- Swinging hook that holds and drops a load under a drone.
- Datum: pivot axis, hook shut, Y up, jaw toward -X.
- Pivot: a ground Ø6.012 pin that must turn with the hook. Free width 8.3 mm.
- Cord loop, 4 to 6 mm, seats at (-21.5, -29): 613 N held, 245 N when released. It must slide off by itself at friction up to 0.7.
- While the hook is shut, the housing's throat keeps the cord on the jaw: a 4 mm cord can bear anywhere from X -28.8 to -14.2.
- A hardened claw carries the tip from below at (-43.6, -32.9), overlapping 3.1 mm.
- A Ø6.8 post at (-10, -18) limits closing, about 1° past shut.
- A Ø6 stop pin at (20.7, 4.2) ends opening at 70°.
- A switch plunger at (5.5, 12.5) is pressed toward +X when shut.
- An opening spring's 1 mm tang bears 11.4 mm from the pivot, at -120°.
- Rain, dust, grease at service. 800 a year.

The tip slides on a hardened claw under load at every drop, so the hook is 420 stainless, milled and then hardened. It is 8 mm thick in the 8.3 mm gap.

The bore is ground after hardening, to Ø6.000 to 6.005: the pin's press is 0.012 mm at most, and hardening can move a milled hole by as much. The press puts up to 230 MPa of hoop stress in the hub.

The latch face leans 2.5°, so the claw's push passes the pivot at 42.1 mm. With the cord on its seat the claw carries 613 x 21.5/42.1 = 313 N; with the cord slid forward to the throat's edge, 613 x 28.8/42.1 = 419 N. Under that load the weakest section is the toe's root, 4.1 mm deep and 4.5 mm from the middle of the contact, at about 90 MPa.

The jaw is level from seat to tip, with no toe standing up. Once released, the load turns the hook even while the cord slides along the jaw: its push keeps a lever about the pivot up to a friction of 21.5/29 = 0.74. Behind the seat the jaw rises at 20°, so the cord settles forward if its friction is below tan 20° = 0.36. A rougher cord can stay on the slope, but even from the throat's back edge it turns the hook up to a friction of 22.6/20.4 = 1.1.

The back face, 8 mm from the pivot, meets the stop pin flat. A 3 mm tail above the pivot works the switch, and a shoulder on the shank takes the spring's tang. Outer edges are rounded by 1 mm for the cord.

The model, in FreeCAD:

```python
"""Hook. Its edges are rounded for the cord. The latch face gets waterproof MoS2 grease, at assembly and at each service.
The corners are listed from another origin, with the pivot at HOOK_AT; the finished solid has the pivot at its own origin."""

import math
import FreeCAD as App
import Part
from FreeCAD import Vector

LEAD_IN = 0.4
POSTS, POST_D = [(-15, -77.5), (9, -75)], 6.8
PAWL_AT = (-23, -54)
HOOK_AT = (19, -57)
LEVER_T = 8
PIN_D = 6
SEAR_R, SEAR_LAP = 36, 5  # radius of the latch faces about the pawl's pivot and their overlap in degrees
JAW_TOP = -86
JAW_BOTTOM = -98
HOOK_BACK = 8
HOOK_EDGE = 1
JAW_FALL, JAW_KNEE = 20, -1
SHANK_X = POSTS[1][0] + POST_D / 2 + 0.3  # the post stops the hook one degree past shut
TAIL_X, TAIL_W, TAIL_ARM = 24.5, 3, 12.5  # the tail's face presses the hook's switch so far above the pivot
SHOULDER, SHOULDER_ROOT = -120, 9  # the spring's tang bears on a face of the shank that points to the pivot


def turned(point, angle, about=(0, 0)):
    """A point given relative to a pivot, swung about it."""
    c, s = math.cos(math.radians(angle)), math.sin(math.radians(angle))
    return about[0] + c * point[0] - s * point[1], about[1] + s * point[0] + c * point[1]


def sear(along, about=(0, 0)):
    """A point of the latch face, so far from the middle of the overlap towards the claw's root."""
    return turned((-along, -SEAR_R * math.cos(math.radians(SEAR_LAP / 2))), -SEAR_LAP / 2, about)


SEAR_HALF = SEAR_R * math.sin(math.radians(SEAR_LAP / 2))
TAIL_TOP = HOOK_AT[1] + TAIL_ARM + 2
HOOK_OUTLINE = [(HOOK_AT[0] + HOOK_BACK, -53, 5), (TAIL_X, -49, 3), (TAIL_X, TAIL_TOP, 1.2), (TAIL_X - TAIL_W, TAIL_TOP, 1.5), (19.5, -48.5, 3), (11, -51, 5), (11, -60, 5),
                (*turned((SHOULDER_ROOT, 0), SHOULDER, HOOK_AT), 2.2), (SHANK_X, HOOK_AT[1] + (SHANK_X - HOOK_AT[0]) * math.tan(math.radians(SHOULDER)), 1.5),
                (SHANK_X, JAW_TOP + (SHANK_X - JAW_KNEE) * math.tan(math.radians(JAW_FALL)), 3), (JAW_KNEE, JAW_TOP, 6),
                (-25, JAW_TOP, 1.5), (-26, JAW_TOP - 2, 1.5), (*sear(SEAR_HALF, PAWL_AT), 0), (*sear(-4.5, PAWL_AT), 2.2), (-9, JAW_BOTTOM, 8), (0, JAW_BOTTOM, 10), (13.5, -91, 10),
                (HOOK_AT[0] + HOOK_BACK, -77, 5)]


def bore(d, depth, z):
    return Part.makeCylinder(d / 2, depth, Vector(0, 0, z - depth))


def lead_in(d, z, size=LEAD_IN):
    return Part.makeCone(d / 2, d / 2 + size, size, Vector(0, 0, z - size))


def outline(corners, origin=(0, 0), z=0):
    """A face through corners (x, y, radius)."""
    points = [Vector(x - origin[0], y - origin[1], z) for x, y, _ in corners]
    bends = []
    for i, (point, (_, _, radius)) in enumerate(zip(points, corners)):
        if not radius:
            bends.append([point])
            continue
        before = (points[i - 1] - point).normalize()
        after = (points[(i + 1) % len(points)] - point).normalize()
        half = before.getAngle(after) / 2
        reach = radius / math.tan(half)
        inward = (before + after).normalize()
        bends.append([point + before * reach, point + inward * (radius / math.sin(half) - radius), point + after * reach])
    edges = []
    for i, bend in enumerate(bends):
        edges.append(Part.LineSegment(bends[i - 1][-1], bend[0]).toShape())
        if len(bend) == 3:
            edges.append(Part.Arc(*bend).toShape())
    return Part.Face(Part.Wire(edges))


corners = HOOK_OUTLINE
origin = HOOK_AT
edge = HOOK_EDGE

part = outline(corners, origin, -LEVER_T / 2).extrude(Vector(0, 0, LEVER_T))
if edge:
    rims = [e for e in part.Edges if abs(e.CenterOfMass.z) > LEVER_T / 2 - 0.001]
    part = part.makeFillet(edge, rims)
part = part.cut(bore(PIN_D, LEVER_T, LEVER_T / 2))
part = part.cut(lead_in(PIN_D, LEVER_T / 2))

result = part
Part.show(result)
```
